The rear motor mounts on our cargo drone are hollow blocks, open at the outer end. Cover that end to keep out stones, twigs and fingers. It need not be watertight, and water that gets in should be able to leave.

Looking at the end face, with the datum at its centre: it is 84 mm wide and 76 high, and each corner is bevelled by 5 mm across and 8 mm down. Above and below the arm's tube, a hollow 30 mm wide reaches 35.5 mm from centre. The hollows on either side of the tube reach 28 mm above and below centre, and a level web at mid-height, 2.4 mm thick, parts the upper from the lower. The inner end is open as well, but on one side a bracket covers it from 28 mm off centre outward. M5 threads, 14 mm deep, are available at (±35, ±27). Nothing may stick out past the bevels, where folded blades and hands pass. There is no load beyond knocks in handling. Two per aircraft, 4,000 a year, outdoors from -20 to 45 °C.

This is a plain lid, so it should cost almost nothing: a flat moulding in glass-filled nylon, 2.5 mm thick, with no ribs and 2° of draft on its edge.

It measures 83 by 70 mm. The 8 mm corner radius keeps its corners 0.8 mm inside the mount's bevels, and the screw holes let the lid shift by 0.25 mm, which leaves 0.55 mm. A 6 mm radius would leave only 0.04 mm before that shift, so an edge could stand 0.2 mm proud there. At 70 mm high it stops half a millimetre short of the middle hollows at top and bottom. Those slits are too fine for stones, but also too fine to drain surely: surface tension can hold 29 mm of water behind 0.5 mm, and the hollow there is under 10 mm deep. Most water leaves at the inner end instead. On the bracket's side the upper hollow can't empty that way, and behind a closed lid about 4 mm of water would stay on the web. So the lid has two upright slots, 8 mm wide and 12 high, at (-33, 0) and (33, 0). Each opens 4.8 mm above and below the web, which is higher than that water stands, so its surface can't close the slot. An 8 mm round hole would open only 2.8 mm, and surface tension can hold 5 mm of water behind that. What still clings to the level web runs out when the aircraft tilts. Fingers stay out, and so do stones and twigs over 5 mm thick; thinner twigs, smaller stones and grit can get in, as they can at the open inner end. With a slot on each side, the lid fits either mount, either way up.

Two screws on a diagonal, at (-35, -27) and (35, 27), hold it flat; four would add parts and time for a cover without load. The 5.5 mm holes clear M5, and a 12 mm screw keeps 9.5 mm in the thread.

CAD program (build123d, mm):

```python
"""Mount cap."""

from math import radians, tan
from build123d import *

CUT = Mode.SUBTRACT
UP = (Align.CENTER, Align.CENTER, Align.MIN)
CLEAR = {2.9: 3.2, 3: 3.4, 3.5: 3.9, 4: 4.5, 4.2: 4.6, 5: 5.5, 6: 6.6, 8: 9}
MOUNT_W = 84
MOUNT_H = 76
MOUNT_PORTS = [(a, b) for a in (-35, 35) for b in (-27, 27)]


def posts(points, root, tip, d, draft=1.0, mode=Mode.ADD):
    """Round bosses or cored holes along z, d across at the tip and wider toward the root."""
    height = abs(tip - root)
    with Locations(*[Plane((x, y, root), z_dir=(0, 0, tip - root)) for x, y in points]):
        Cone(d / 2 + height * tan(radians(draft)), d / 2, height, align=UP, mode=mode)


def block(plane, length, width, depth, radius=0, draft=0, mode=Mode.ADD):
    """A rectangle on the plane, drawn along its normal (against it, if depth is negative) with draft."""
    with BuildSketch(plane) as outline:
        RectangleRounded(length, width, radius) if radius else Rectangle(length, width)
    return extrude(outline.sketch, depth, taper=draft, mode=mode)


CAP_SCREWS = [MOUNT_PORTS[0], MOUNT_PORTS[3]]
DRAIN_X, DRAIN = 33, (8, 12)            # upright slots across the ends of the mount's level webs

with BuildPart() as cap:
    block(Plane.XY, MOUNT_W - 1, MOUNT_H - 6, 2.5, 8, 2)        # its corners stay inside the mount's bevels
    posts(CAP_SCREWS, 2.5, 0, CLEAR[5], mode=CUT)
    for side in (-1, 1):
        block(Plane((side * DRAIN_X, 0, 0)), *DRAIN, 2.5, 3, -1, CUT)

result = cap.part
```
